The electronics room in the foot of an underwater arm opens downward. It needs a removable lid that also carries the inlet circuit board. Heights count from the host plate under the foot, z 0.

- Foot: 126 mm recess from z 0 up to a ring seat at z 10, then a 104 mm bore. The seat has six M4 threads on a 115 mm circle, at 30° and every 60° after, which need 7 mm of screw.
- Nothing may touch the host plate.
- Board: four holes, 38 × 48 mm apart, for M2.5 screws that reach 5.4 mm below its 3 mm spacers. Its centre lies 12 mm off the axis at −75°, and its 38 mm spacing runs the same way.
- The lid itself stays below z 20.
- Sea water at 20 bar below, dry air above.
- It must come out after years in salt water, without prying on a sealing edge.
- Quantity: 60 a year.

At 20 bar the sea pushes this lid upward with 2 MPa × π/4 × 104² = 17 kN. I let that force seat it: a 125 mm flange, 5 mm thick, bears on the foot's ring. The six M4 screws then only hold it on deck.

A 103.9 mm plug rises 7 mm into the bore and carries one O-ring. Flange and plug together are 12 mm thick, and as a simply supported disc they see 1.24 × 2 × (52 / 12)² = 47 MPa.

The wet face lies at z 5. M4 heads are 4 mm high, so they clear the host plate by 1 mm.

The board's M2.5 holes are blind, so they open no path for water. Two more M4 holes in the flange are tapped through. Two of the lid's own screws, driven into them, jack it out of its bore.

It is turned and drilled from 6061-T6, then hard anodised and painted.

CAD program (FreeCAD, mm):

```python
"""Base closure."""

import math
import FreeCAD as App
import Part
from FreeCAD import Vector

SEAL_SLIP = 0.1
EDGE = 0.3
LEAD = 0.6
GROOVE_WIDTH = 2
GROOVE_DEPTH = 1.15
PITCH = {2: 0.4, 2.5: 0.45, 3: 0.5, 4: 0.7, 5: 0.8, 6: 1, 8: 1.25}
CLEARANCE = {2: 2.4, 2.5: 2.9, 3: 3.4, 4: 4.5, 5: 5.5, 6: 6.6, 8: 9}
SMALL_SCREW = 2.5
EAR_SCREW_LENGTH = 10
BOARD = 1.6
RECESS = 126
CLOSURE_FACE = 5
CLOSURE_FLANGE = 5
CLOSURE_SPIGOT = 7
ROOM = 104
CLOSURE_SCREWS = 6
CLOSURE_CIRCLE = 115
CLOSURE_SCREW = 4
CLOSURE_SEAT = CLOSURE_FACE + CLOSURE_FLANGE
CLOSURE_TOP = CLOSURE_SEAT + CLOSURE_SPIGOT
INLET_ANGLE = 105
INLET_BOARD_AT = (12, 0)
INLET_HOLES = (38, 48)
SPACER = 3
INLET_TURN = INLET_ANGLE - 180  # the board's sockets face the inlet connector, which stands in the foot's wall at INLET_ANGLE


def rim(shape, z):
    """The circular edge of a plain disc at this height."""
    return [e for e in shape.Edges if abs(e.CenterOfMass.z - z) < 1e-6]


def shaft_groove(bore, z):
    """O-ring groove in a spigot that enters this bore."""
    outside = Part.makeCylinder(bore / 2 + 0.5, GROOVE_WIDTH, Vector(0, 0, z))
    inside = Part.makeCylinder(bore / 2 - GROOVE_DEPTH, GROOVE_WIDTH, Vector(0, 0, z))
    return outside.cut(inside)


def round_about(circle, count, phase=0):
    return [(circle / 2 * math.cos(a), circle / 2 * math.sin(a)) for a in (math.radians(phase + 360 * k / count) for k in range(count))]


def tapped(d, engaged):
    """A blind tapped hole as a cutter below z = 0, with the point that the drill leaves.
    The thread goes two pitches past the screw's tip."""
    pitch = PITCH[d]
    depth = round(engaged + 2 * pitch, 1)
    core = round(d - pitch, 2)
    deep = depth + 2 * pitch
    point = core / 2 / math.tan(math.radians(70))
    down = Vector(0, 0, -1)
    thread = Part.makeCylinder(d / 2, depth, Vector(0, 0, 0), down)
    drill = Part.makeCylinder(core / 2, deep - depth, Vector(0, 0, -depth), down)
    tip = Part.makeCone(core / 2, 0, point, Vector(0, 0, -deep), down)
    return thread.multiFuse([drill, tip]).removeSplitter()


CLOSURE_GROOVE = CLOSURE_SEAT + 2.5


def inlet_board_spots():
    corners = [Vector(INLET_BOARD_AT[0] + i * INLET_HOLES[0] / 2, INLET_BOARD_AT[1] + j * INLET_HOLES[1] / 2, 0) for i in (-1, 1) for j in (-1, 1)]
    turn = App.Rotation(Vector(0, 0, 1), INLET_TURN)
    return [turn.multVec(corner) for corner in corners]


def closure_holes():
    """Two of its own screws, put into the tapped holes of the flange, jack the closure out of its bore."""
    clearance = [Part.makeCylinder(CLEARANCE[CLOSURE_SCREW] / 2, CLOSURE_FLANGE, Vector(x, y, CLOSURE_FACE))
                 for x, y in round_about(CLOSURE_CIRCLE, CLOSURE_SCREWS, 30)]
    jacking = [Part.makeCylinder(CLOSURE_SCREW / 2, CLOSURE_FLANGE, Vector(x, y, CLOSURE_FACE))
               for x, y in round_about(CLOSURE_CIRCLE, 2)]
    board_hole = tapped(SMALL_SCREW, EAR_SCREW_LENGTH - BOARD - SPACER)
    board = [board_hole.translated(spot + Vector(0, 0, CLOSURE_TOP)) for spot in inlet_board_spots()]
    return clearance + jacking + board


flange = Part.makeCylinder((RECESS - 1) / 2, CLOSURE_FLANGE, Vector(0, 0, CLOSURE_FACE))
flange = flange.makeChamfer(EDGE, rim(flange, CLOSURE_FACE))
flange = flange.makeChamfer(LEAD, rim(flange, CLOSURE_SEAT))

spigot = Part.makeCylinder((ROOM - SEAL_SLIP) / 2, CLOSURE_SPIGOT, Vector(0, 0, CLOSURE_SEAT))
spigot = spigot.makeChamfer(LEAD, rim(spigot, CLOSURE_TOP))

piece = flange.fuse(spigot).removeSplitter()
piece = piece.cut(shaft_groove(ROOM, CLOSURE_GROOVE))
piece = piece.cut(closure_holes())

result = piece
Part.show(result)
```
